Closes the spanner gap between a robot's wrist joint and its forearm, against dust and splashes. It comes off whenever the joint is removed, and goes back on by hand.

Positions along the arm, from the joint's port face:
- Joint rim at 5 mm: Ø73 outside, its chamfered mouth Ø70.2.
- Forearm tube's end at 10 mm: Ø72 outside, bore 67.
- Between them, a metal fitting with a groove from 5 to 9 mm. The groove's wall is Ø67.9 on the joint side and Ø69.5 on the tube side, where a land of the same diameter runs on to 10 mm.
- Screw heads in the groove reach out to Ø64.4.

No load beyond handling; joint and tube don't move against each other. Oil mist is likely. 1,500 a year.

It has to seal on two end faces, stay put without a fastener and stretch over the tube, so it is a closed ring moulded in NBR.

The outer band is 6 mm wide in a 5 mm gap. That presses 0.5 mm of rubber against the joint's rim and the same against the tube's end. It is Ø73, flush with the joint, with rounded edges.

A 4 mm tongue on the inside fills the groove's width and keeps the ring from rolling out. It reaches in to Ø65.5, which is 1.2 mm behind the groove's wall on the joint side and 2 mm on the tube side, and still 0.5 mm clear of the screw heads. To slide along the Ø72 tube the bore stretches by 10%, which a hand can manage.

CAD program (build123d, mm):

```python
"""Groove ring. Squeezed between port and tube, with its tongue in the wrist fitting's groove."""

import math
from types import SimpleNamespace
from build123d import *

WRIST_OFFSET = 102.5  # forearm to axis 5, and axis 4 to axis 6
LEAD_IN = 0.5
CIRCLIP = {22: (1.2, 21, 4.2, 2.8, 1.5), 32: (1.5, 30.3, 5.2, 3.6, 2.6)}  # DIN 471: thickness, groove, height of the lugs, width opposite the gap, shaft beyond the groove


def around(count, first=0):
    return [first + k * 360 / count for k in range(count)]


def screws(d, length, circle, angles):
    """A ring of screws: thread, length, bolt circle and angles."""
    return SimpleNamespace(d=d, length=length, circle=circle, angles=angles)


RIM_SLANT = 10
BOARD = 1.6
STANDOFF = 15
READER_STANDOFF = 6
READER_GAP = 1.3  # encoder tracks to their board: a read head of 0.9, and 0.4 of air set by feeler
POLE_PAIR, TRACK_SPACING, TRACK_WIDTH = 2.56, 3.6, 3  # iC-MU: period of the master track, its distance from the nonius track
RING_LIP = 0.8
MOTOR_RING_TRAVEL = 0.5
LINING = 0.5
MAGNET_OVERHANG = 2


class Module:
    """The sizes of one joint module, and the stations along its axis that follow from them."""

    def __init__(self, **sizes):
        vars(self).update(sizes)
        self.port_face = self.port_rim - self.recess
        self.face_z = self.port_face - self.offset
        self.flange_z = self.face_z + self.flange_t
        self.locator_z = (self.recess - LEAD_IN) / 2
        self.bearing_z = self.flange_z + self.wrench_gap
        self.carrier_z = self.bearing_z + self.bearing_w
        self.seat_z = self.carrier_z + self.carrier_flange
        self.boss_z = self.carrier_z - self.boss_pocket
        self.floor_z = self.boss_z + self.gear_length
        self.spline_z = self.floor_z - self.spline_w
        self.shaft_z = self.floor_z - 1.5
        self.back_z = self.floor_z + self.floor_t
        self.web_z = self.back_z + 1
        self.seal_z = self.floor_z + 0.5
        self.front_z = self.seal_z + self.front[2] + 1
        self.rotor_z = self.front_z + self.front[2] + 2
        self.stack_z = self.rotor_z + MAGNET_OVERHANG
        self.stop_z = self.stack_z + self.stack
        self.spring_z = self.stop_z + MAGNET_OVERHANG
        self.clutch_z = self.spring_z + self.clutch_spring[1]
        self.star_z = self.clutch_z + self.pressure_t + LINING
        self.star_top = self.star_z + self.star_t
        self.clip_z = self.star_top + LINING + self.pressure_t
        self.clip_top = self.clip_z + CIRCLIP[self.hub_d][0]
        self.rear_z = self.clip_top + CIRCLIP[self.hub_d][4]
        self.deck_z = self.rear_z + 2
        self.washer_z = self.rear_z + self.rear[2]
        self.plate_z = self.deck_z + self.plate_t
        self.reader_z = self.plate_z + READER_STANDOFF
        self.track_z = self.reader_z - READER_GAP
        self.tail_z = self.track_z - RING_LIP - MOTOR_RING_TRAVEL
        self.guide_z = self.tail_z - self.tail[2]
        self.output_track_z = self.reader_z + BOARD + READER_GAP
        self.head_r = round(self.pole_pairs * POLE_PAIR / (2 * math.pi) - TRACK_SPACING / 2, 2)
        self.track_d = round(2 * self.head_r + TRACK_SPACING + TRACK_WIDTH)
        self.board_z = self.plate_z + STANDOFF
        self.post_top = self.board_z + BOARD + self.post
        self.ring_d = self.bearing_d + 2 * self.ring_wall
        self.rim = Plane((0, 0, self.rim_z)).rotated((0, -RIM_SLANT, 0))


SMALL = Module(
    name="Small", joints=(4, 5, 6), offset=WRIST_OFFSET, rated=10, peak=36, speed=180,
    barrel_d=75, nose_d=73.4, nose_z=-42, scallop_z=-25, scallop_r=64, lip_d=78, rim_z=32.5,
    port_d=73, port_rim=51.5, blend=3,
    cap_d=77, bead_d=81, cap_top=63.5, cap_edge=7, facet_at=21, facets=(90, 270),
    cap_screws=screws(3, 6, 59, around(3, 60)), cap_recess=7.5,
    flange_d=71, band_d=73.8, band_z=-50.6,
    recess=5, spigot_d=68, flange_t=7, wrench_gap=4.5, keyhole=7, twist=11, ring_wall=1.5, ring_play=0.3,
    coupling=screws(3, 12, 58, [a for a in around(12) if a % 180]), flange_screws=screws(3, 12, 40, (45, 75, 165, 195, 285, 315)), race_thread=3.6,
    wall=3, cap_wall=2.8, cap_roof=2, sleeve_wall=2.5, window_d=15, window_z=5, port_ring=30,
    bearing_d=68, seat_d=68.02, bearing_w=10, rollers=50, roller=3, pilot_d=28, race_pilot=54, bearing_screws=screws(3, 16, 61, around(8, 22.5)),
    gear_size=14, gear_d=35.6, gear_length=24.5, spline_d=50, spline_w=6, spline_screws=screws(3, 12, 44, around(6)),
    boss_d=26, boss_t=3, boss_pocket=4, clamp_t=1, boss_screws=screws(3, 8, 20, around(10)),
    cam_screws=screws(2.5, 8, 19.5, around(4, 45)), carrier_flange=3, carrier_d=53.2, floor_t=6,
    seal=(24, 32, 4), front=(25, 32, 4), front_name="6705", rear=(20, 27, 4), rear_name="6704", tail=(12, 18, 4), tail_name="6701",
    stator_d=50, stack=14, overhang=4, stator_rim=1.6, gap_d=35, rotor_bore=26, register_d=48, watts=160, amps=3.3,
    hub_d=22, hub_flats=20.4, brake_d=27, pressure_t=0.8, star_t=1.5, tooth=(3.5, 2, 3), clutch_spring=(6.7, 2.7, 32), spring_wire=0.3,
    pin_d=3, pin_r=20.2, knob_d=4.5, solenoid_d=10, solenoid_thread=6, pin_spring=(0.25, 0.35),
    plate_d=67.4, plate_t=5, plate_screws=screws(3, 10, 61, around(4, 45)), notch=12, notch_r=28, bus_angle=22, leads_angle=158,
    tube_d=12, tube_bore=10, tube_flange=24, tube_screws=screws(2, 6, 18, around(4, 45)), bundle=3,
    pole_pairs=32, ring_screw=(2, 4), ring_screw_angle=200, reader_d=50, reader_screws=screws(2.5, 5, 40, (45, 135)), board_d=67, post=6,
    sockets=dict(TB1=(-1.5, -25.5, 90), J1=(6.8, -23, 90), TB2=(2, 18.5, 0), J2=(7, 10.5, 0), J3=(-27.4, 10.25, 90), J4=(-24, -14.5, 270), J5=(-11, 22, 90)),
)
GROOVE_RING_W = 5
FITTING_FLANGE = 5
FITTING_GROOVE = 4
FITTING_LAND = 69.5


class Radius(float):
    """Marks a corner of a profile as rounded; a plain number chamfers it."""


def contour(corners):
    """A turned profile's points (r, z, centre of the arc that leads there) from its corners (diameter, z, chamfer or Radius)."""
    spots, points = [Vector(c[0] / 2, c[1]) for c in corners], []
    for k, (corner, at) in enumerate(zip(corners, spots)):
        if len(corner) == 2:
            points.append((at.X, at.Y, None))
            continue
        back, on = (spots[k - 1] - at).normalized(), (spots[(k + 1) % len(spots)] - at).normalized()
        half, cut, centre = math.acos(back.dot(on)) / 2, corner[2], None
        if isinstance(cut, Radius):
            centre = tuple(at + (back + on).normalized() * (cut / math.sin(half)))[:2]
            cut /= math.tan(half)
        points += [(*tuple(at + back * cut)[:2], None), (*tuple(at + on * cut)[:2], centre)]
    return points


def profile(corners):
    """The half section of a turned piece, to be revolved about Z."""
    points = contour(corners)
    with BuildSketch(Plane.XZ) as half:
        with BuildLine():
            for (r0, z0, _), (r1, z1, centre) in zip(points[-1:] + points, points):
                if centre:
                    middle = (Vector(r0 + r1, z0 + z1) / 2 - centre).normalized() * math.dist((r1, z1), centre) + centre
                    ThreePointArc((r0, z0), middle, (r1, z1))
                else:
                    Line((r0, z0), (r1, z1))
        make_face()
    return half.sketch


def turned(corners):
    with BuildPart() as piece:
        revolve(profile(corners), Axis.Z)
    return piece.part


low, high, web, tongue = SMALL.recess - LEAD_IN, SMALL.recess + GROOVE_RING_W + LEAD_IN, FITTING_FLANGE + FITTING_GROOVE, SMALL.spigot_d - 2.5

result = turned([(tongue, FITTING_FLANGE), (FITTING_LAND, FITTING_FLANGE), (FITTING_LAND, low), (SMALL.port_d, low, Radius(0.5)), (SMALL.port_d, high, Radius(0.5)),
               (FITTING_LAND, high), (FITTING_LAND, web), (tongue, web)])
```
